- Finger knob that sets a limit marker through a gauge's window.
- Window at the centre: 2.4 mm thick, with a 4.3 mm hole. At the front the hole widens to 5.6 mm for 1.3 mm, and holds a 4 x 1 mm O-ring that must be squeezed to 0.8 mm.
- Marker, behind the window: ABS hub 1.4 mm thick, with a 2.8 mm hole that has one flat, 0.9 mm from the axis. It must turn with the knob and never come off.
- End play about 0.3 mm.
- Room: 6 mm in front of the window, 2 mm behind the marker.
- Torque 0.01 to 0.05 N m, any number of turns.
- -50 to +60 °C. 50,000 a year, in a signal colour.

The O-ring settles the shank: 4.0 mm in a 5.6 mm seat leaves 0.8 mm for the cord. It is 2.7 mm long against a 2.4 mm window, which gives the end play. Its last 0.45 mm tapers, to open the ring as it goes in.

Behind it, a 2.8 mm stud with a flat turns the marker. A screw would be one more part, so the stud is hot staked: it swells to fill the hole and ends in a head 4.2 mm across and 0.6 mm high. ABS softens cleanly for this, and is moulded in red right through.

The grip is 7.5 mm in diameter and 3 mm high. At 0.05 N m the fingers push round the rim with about 7 N on each side, which is easy. The edge is rounded and the front dished by 0.7 mm. One degree of taper frees it from the mould.

The model, in FreeCAD:

```python
"""Knob. Hot staking swells the stud until it fills the marker's hole, and forms the head."""

import math

import FreeCAD as App
import Part
from FreeCAD import Vector

WINDOW_FRONT = 17.6
DRAFT = 1
BOSS_LEVEL = 15.2
RING_BORE = 4
KNOB_D, KNOB_H, KNOB_EDGE, DISH_D, DISH_H = 7.5, 3, 0.6, 5.4, 0.7  # heights
KEY_D, KEY_FLAT, KEY_PLAY, KEY_HEAD, END_PLAY = 2.8, 0.9, 0.1, (4.2, 0.6), 0.15
SHANK_LEAD, SHANK_LEAD_ANGLE = 0.45, 30  # opens the O-ring
MARKER_HUB_H = 1.4
MARKER_LEVEL = BOSS_LEVEL - END_PLAY - MARKER_HUB_H
KNOB_LEVEL = WINDOW_FRONT + END_PLAY


def key(grow):
    """The flatted end by which the knob turns the marker."""
    r = (KEY_D + grow) / 2
    x = KEY_FLAT + grow / 2
    y = math.sqrt(r ** 2 - x ** 2)
    arc = Part.Arc(Vector(x, y, 0), Vector(-r, 0, 0), Vector(x, -y, 0))
    flat = Part.LineSegment(Vector(x, -y, 0), Vector(x, y, 0))
    return Part.Face(Part.Wire([arc.toShape(), flat.toShape()]))


staked = True

shank = KNOB_LEVEL - MARKER_LEVEL - MARKER_HUB_H
dish = (DISH_D ** 2 / 4 + DISH_H ** 2) / (2 * DISH_H)

knob = Part.makeCone(KNOB_D / 2, KNOB_D / 2 - KNOB_H * math.tan(math.radians(DRAFT)), KNOB_H)
knob = knob.makeFillet(KNOB_EDGE, [e for e in knob.Edges if e.CenterOfMass.z > KNOB_H - 0.01])
knob = knob.cut(Part.makeSphere(dish, Vector(0, 0, KNOB_H - DISH_H + dish)))

neck = Part.makeCylinder(RING_BORE / 2, shank - SHANK_LEAD, Vector(0, 0, SHANK_LEAD - shank))
lead = Part.makeCone(
    RING_BORE / 2 - SHANK_LEAD * math.tan(math.radians(SHANK_LEAD_ANGLE)),
    RING_BORE / 2,
    SHANK_LEAD,
    Vector(0, 0, -shank),
)

stud = key(0 if staked else -KEY_PLAY)
head = Part.makeCylinder(
    KEY_HEAD[0] / 2, KEY_HEAD[1], Vector(0, 0, -shank - MARKER_HUB_H - KEY_HEAD[1])
)
if staked:
    stud_h = MARKER_HUB_H
else:
    stud_h = (key(0).Area * MARKER_HUB_H + head.Volume) / stud.Area
pieces = [neck, lead, stud.translated(Vector(0, 0, -shank - stud_h)).extrude(Vector(0, 0, stud_h))]
if staked:
    pieces.append(head)

result = knob.multiFuse(pieces).removeSplitter()
Part.show(result)
```
